- Hand lever that turns the lock screw of a removable head, without tools.
- The screw is M6 with a cylindrical head, 10 mm across and 6 mm high, on a horizontal axis. Tightened to 875 N, it needs about 0.2 x 875 x 6 = 1,050 N·mm.
- The hand's force may be 40 N at most.
- Locked, the lever points to the rear and 17° down, wherever the thread happens to come tight.
- It opens upward and forward by 165°, onto a 5 mm pin. The pin's centre then lies 30 mm along the lever from the axis and 11.5 mm beside its centre line.
- Room round the axis: a mount plate 57.5 mm behind, the head's top 24 mm below, its edge reaching 1.2 mm under the lever's inner side.
- Touched often, and wiped with 70% ethanol.
- One on each machine, 150 a year.

Where a thread comes tight cannot be foreseen, so the lever must fit the screw at any angle. It has a round bore of 10.3 mm for the screw's head. A bore of 10.02 mm would pass a smooth head only: a knurled one may measure 10.22 mm. An M4 set screw through the 3.85 mm end wall clamps it after tightening. At the permitted 40 N this grip has to hold 40 x 42 / 5 = 336 N at the head's edge, which is to be tested.

The hand pushes 42 mm from the axis: 1,050 / 42 = 25 N, which leaves a reserve for a dry thread. The rounded end reaches 51 mm and passes the mount plate by 6.5 mm.

Locked, that end lies 42 x sin 17° + 9 = 21.3 mm below the axis, only 2.7 mm above the head's top. Another 4°, or 0.011 mm of thread, brings it there, so with a flat inner side a little wear or another head could stop the lever before the screw is tight. The arm's inner side is therefore set back by 2 mm, and passes beside the head's edge with 2 - 1.2 = 0.8 mm to spare. The slope that leads there ends 19 mm along the arm. Its corners lie √(19² + 9²) = 21 mm from the axis, so they stay above the head's top at any angle.

The lever is 18 mm wide, so its straight side meets the stop pin at 165°. At 7 mm thick round the screw, it surrounds the whole height of the screw's head.

Stainless steel needs no coat that hands and ethanol could wear off. 303 mills easily, and a plain outline with two holes and one set-back side suits 150 a year. Fingers press on the outline's edges, so these are rounded by 1 mm.

The part in build123d (millimetres):

```python
"""Lock lever, lying flat: the screw's axis is Z, the arm points to +X, and the inner side, toward the machine, is at z = 0."""

from build123d import *

UP = (0, 0, 1)
LEFT = (-1, 0, 0)
RIGHT = (1, 0, 0)
BACK = (0, 1, 0)
CUT = Mode.SUBTRACT
HEAD_BORE = 10.3  # passes a knurled M6 head too, of up to 10.22
LEVER_L = 42
LEVER_W = 18
LEVER_T = 7
SET_BACK = 2  # of the arm's inner side, to pass the removable head's edge
SLOPE = (12, 18)  # where the inner side leads there, along the arm
SLOPE_ROUND = 5
EDGE = 1  # rounding, for the fingers


def on(point, way=UP, along=None):
    """A place at the point, with its z axis toward way and its x axis toward along."""
    return Location(Plane(point, x_dir=along or (BACK if way[0] else RIGHT), z_dir=way))


def rod(d, zs, places=(Pos(),), mode=Mode.ADD):
    """A cylinder between two heights at each place."""
    with Locations(*places), Locations((0, 0, sum(zs) / 2)):
        Cylinder(d / 2, abs(zs[1] - zs[0]), mode=mode)


def bore(d, zs, places=(Pos(),)):
    rod(d, zs, places, CUT)


with BuildPart() as lever:
    with BuildSketch(Plane.XZ.offset(-LEVER_W)) as side:
        Polygon((-LEVER_W, 0), (SLOPE[0], 0), (SLOPE[1], SET_BACK), (2 * LEVER_L, SET_BACK), (2 * LEVER_L, LEVER_T), (-LEVER_W, LEVER_T), align=None)
        fillet(side.vertices().filter_by(lambda v: 0 < v.X < LEVER_L), SLOPE_ROUND)
    extrude(amount=2 * LEVER_W)
    with BuildSketch(Plane.XY.offset(-LEVER_T)):
        SlotCenterPoint((LEVER_L / 2, 0), (0, 0), LEVER_W)
    extrude(amount=3 * LEVER_T, mode=Mode.INTERSECT)
    fillet(lever.edges().filter_by(Axis.Y, reverse=True).filter_by(Axis.Z, reverse=True), EDGE)  # the outline, on both sides
    bore(HEAD_BORE, (0, LEVER_T))
    bore(4, (0, LEVER_W), [on((0, 0, LEVER_T / 2), LEFT)])

result = lever.part
```
